For the road, a drone is lashed to a truck bed by straps 15 mm wide round its four landing legs. Each leg is a thin aluminium tube, 18 mm across, and needs a guard where the strap rubs, centred 125 mm up the tube from its lower end. On two of the legs a clip ends at 84 mm and a cable tie sits at 145 mm. The guard must slide on from the lower end and stay put in vibration, dust and wet. With one a leg, 1,600 go out a year.

A plain ring is enough, since it only has to wear in place of the tube. It is 18 mm long, which covers a 15 mm strap with a little to spare and keeps clear of the clip and the cable tie.

The bore is 18.1 mm. That leaves 0.05 mm all round for adhesive, so the leg needs no hole or screw in a zone that bends on landing.

The outside is 21 mm, giving a wall of 1.45 mm to wear through before the leg is touched. The outer edges are broken by 0.4 mm so that they do not cut the strap.

It is turned from 6061, which matches the aluminium leg, so there is no couple between unlike metals in the wet. Anodising hardens the rubbed surface. Its red colour shows the crew where the strap goes.

The part in CadQuery (millimetres):

```python
"""Leg collar."""

import cadquery as cq

COLLAR_WALL = 1.5
BOND_GAP = 0.1
LEG_D = 18
LEG_COLLAR_L = 18


def sleeve(bore, d, length, edge):
    """A plain ring, its outer edges broken."""
    return (
        cq.Workplane("XY")
        .circle(d / 2)
        .extrude(length / 2, both=True)
        .edges("%CIRCLE")
        .chamfer(edge)
        .cut(cq.Workplane("XY").circle(bore / 2).extrude(length, both=True))
    )


result = sleeve(LEG_D + BOND_GAP, LEG_D + 2 * COLLAR_WALL, LEG_COLLAR_L, 0.4)
```
